A warning sign is needed on the side of an electric motor, in the triangular form that people know from safety signs. You design the blank, not the print.

The place is flat painted aluminium, 53 mm high. Along the motor, the free strip runs from 11 mm to 44 mm behind the mounting face, where another label begins. Leave at least 4 mm to that label, so that the sign stands alone. Expect warmth, oil and wiping. Quantity: 60,000 a year.

The sign is an equilateral triangle with 14 mm sides, the familiar warning shape. It takes less than half of the 33 mm strip, so it can be placed with the required distance to its neighbour and still stand clear of the frame's front edge.

The film is yellow PET, 0.1 mm thick and self-adhesive. It doesn't soak up oil, and it lies flat on the paint. A triangle's narrow points lift more easily than square corners, so each is rounded to 0.5 mm.

The outline is cut on a steel-rule die.

CAD program (OpenSCAD, mm):

```openscad
// Warning label.

$fn = 96;

LABEL_T = 0.1;
WARNING_SIDE = 14;
CORNER_R = 0.5;

// An equilateral triangle about the origin, one rounded corner towards +y.
module warning_outline() {
    offset(r = CORNER_R)
        offset(delta = -CORNER_R)
            rotate(90)
                circle(r = WARNING_SIDE / sqrt(3), $fn = 3);
}

linear_extrude(height = LABEL_T)
    warning_outline();
```
